- Second link of a small robot arm: elbow to wrist 140 mm, with a drive point 40 mm behind the elbow. Datum: elbow axis and middle plane, left positive.
- Elbow: bearings with inner faces at ±7 mm clamp a steel sleeve, 8 mm outside and 14 mm long, that turns with this link.
- Drive point: M4 screw. The push rod lies from −4.3 to +1.7 mm; its bearing is centred at −2.8 mm, and the washer bears at +0.5 mm, inside a 12.95 mm eye.
- Wrist: two flanged bearings 6 × 13 × 5 mm (flange 15 × 1.1 mm), back to back at the middle plane, in a slot 15 mm wide.
- At motor stall the rod applies 25.5 N across the tail and 44 N along it.
- Print bed 220 mm square. Room temperature.
- 200 a year.

At 195.5 mm overall the link prints in one piece. It is PLA, 13 mm wide, which leaves 1 mm on each side in the wrist's slot. Depth falls from 20.5 mm at the elbow to 8.5 mm, and six windows leave rails 3.2 mm thick. A notch 35.5 mm from the elbow thins the upper rail to 2.2 mm.

The rod needs the middle of the width, so the tail is only 4 mm thick and lies on the left. A 10 mm boss reaches into the rod's eye to meet the washer. The tail is the weakest place: (25.5 × 29) / 226 + (44 × 7.3) / 49 + 0.6 gives about 10 MPa at stall. Printing on the left side puts the tail on the bed, with its layers along the load.

The elbow bore is 7.95 mm, a press fit on the sleeve. Each wrist seat has 0.1 mm of room under the flange, so the bearings meet each other first. Round the flanges the head's wall is thin, 1.45 mm.

CAD program (FreeCAD, mm):

```python
"""Forearm. x runs from the elbow to the wrist, so +y is the underside."""

import FreeCAD as App
import Part
from FreeCAD import Vector
from math import cos, pi, radians, sin

LINK = 140  # upper arm, forearm and all five rods, between centres
LEVER = 40  # drive lever and forearm tail
LEAD_IN = 0.4
M4_CLEAR = 4.3
PRESS = 0.05  # a reamed hole is so much under its steel part
BEARING_D = 13
BEARING_W = 5
FLANGE_W = 1
SEAT_D, FLANGE_SEAT_D = BEARING_D - PRESS, 15.6
SPACER_D = 8
SPACER_SEAT_D = SPACER_D - PRESS
TIP_FLATS = 12.5
DRIVE_ROD_Z = 2.5
FOREARM_W, FOREARM_DEPTH, FOREARM_TIP_DEPTH, WRIST_HEAD_FLATS = 13, 20.5, 8.5, 18.5
FOREARM_RAIL, FOREARM_WINDOW, FOREARM_WINDOW_START, FOREARM_WINDOW_PITCH, FOREARM_WINDOWS = 3.2, 13, 14.5, 20, 6
TAIL_STEP, TAIL_BOSS_D, TAIL_BOSS_H = 11, 10, 2
WRIST_FLOAT = 0.2  # under a flange of FLANGE_W, which leaves 0.1 under the wrist bearings' 1.1, so that the two meet and the bolt doesn't load their balls
NOTCH_X, NOTCH_W, NOTCH_DEPTH = 35.5, 2.5, 1
FLIP = App.Rotation(Vector(1, 0, 0), 180)


def polar(radius, angle, about=(0, 0)):
    return about[0] + radius * cos(radians(angle)), about[1] + radius * sin(radians(angle))


def mirrored(points):
    """An outline from its half above the x axis."""
    return [*points, *((x, -y) for x, y in reversed(points) if y)]


def corners(flats, about=(0, 0)):
    """An octagon's corners, anticlockwise from the top of its right side."""
    return [polar(flats / 2 / cos(pi / 8), 22.5 + 45 * k, about) for k in range(8)]


def at_side(x, z):
    """Both faces at z from the middle plane, each looking outward."""
    return [App.Placement(Vector(x, 0, z), App.Rotation()), App.Placement(Vector(x, 0, -z), FLIP)]


def prism(points):
    """An outline through the forearm's full width, about the middle plane."""
    outline = [Vector(x, y, -FOREARM_W / 2) for x, y in points]
    return Part.Face(Part.makePolygon(outline + outline[:1])).extrude(Vector(0, 0, FOREARM_W))


def turned(points):
    """A profile of radii and heights, revolved about the z axis."""
    profile = [Vector(r, 0, z) for r, z in points]
    return Part.Face(Part.makePolygon(profile + profile[:1])).revolve(Vector(0, 0, 0), Vector(0, 0, 1), 360)


def bearing_seat(depth, sunk=0.0):
    """The tool for a flanged bearing's seat: down from a face at z = 0, with the flange's recess and a lead-in."""
    step = -sunk - FLANGE_W
    return turned([(0, 0), (FLANGE_SEAT_D / 2, 0), (FLANGE_SEAT_D / 2, step), (SEAT_D / 2 + LEAD_IN, step),
                   (SEAT_D / 2, step - LEAD_IN), (SEAT_D / 2, -depth), (0, -depth)])


def through_bore(diameter, depth):
    """The tool for a bolt's or a bearing's bore: down from z = 0, with a lead-in at each mouth."""
    r = diameter / 2
    return turned([(0, 0), (r + LEAD_IN, 0), (r, -LEAD_IN), (r, LEAD_IN - depth), (r + LEAD_IN, -depth), (0, -depth)])


def forearm_half(x):
    return (FOREARM_DEPTH + (FOREARM_TIP_DEPTH - FOREARM_DEPTH) * x / LINK) / 2


tail, half = corners(TIP_FLATS, (-LEVER, 0)), FOREARM_W / 2
forearm = prism(mirrored([(LINK, forearm_half(LINK)), (0, forearm_half(0)), tail[2], tail[3]]))
forearm = forearm.fuse(prism(corners(WRIST_HEAD_FLATS, (LINK, 0))))
for k in range(FOREARM_WINDOWS):
    start = FOREARM_WINDOW_START + k * FOREARM_WINDOW_PITCH
    forearm = forearm.cut(prism(mirrored([(x, forearm_half(x) - FOREARM_RAIL) for x in (start + FOREARM_WINDOW, start)])))
forearm = forearm.removeSplitter()
forearm = forearm.makeChamfer(LEAD_IN, [e for e in forearm.Edges if abs(abs(e.CenterOfMass.z) - half) < 1e-4])

forearm = forearm.cut(Part.makeBox(LEVER, 2 * FOREARM_DEPTH, FOREARM_W,
                                   Vector(-TAIL_STEP - LEVER, -FOREARM_DEPTH, DRIVE_ROD_Z - FOREARM_W)))
# reaches into the drive rod's eye
boss = Part.makeCylinder(TAIL_BOSS_D / 2, TAIL_BOSS_H, Vector(-LEVER, 0, DRIVE_ROD_Z - TAIL_BOSS_H))
forearm = forearm.fuse(boss).removeSplitter()
forearm = forearm.cut(Part.makeBox(NOTCH_W, 2 * NOTCH_DEPTH, FOREARM_W,
                                   Vector(NOTCH_X - NOTCH_W / 2, -NOTCH_DEPTH - forearm_half(NOTCH_X), -half)))
forearm = forearm.cut(through_bore(SPACER_SEAT_D, FOREARM_W).translated(Vector(0, 0, half)))
for face in at_side(LINK, half):
    forearm = forearm.cut(bearing_seat(half, half - BEARING_W + WRIST_FLOAT).transformed(face.toMatrix()))
forearm = forearm.cut(Part.makeCylinder(M4_CLEAR / 2, 2 * FOREARM_W, Vector(-LEVER, 0, -FOREARM_W)))

result = forearm.removeSplitter()
Part.show(result)
```
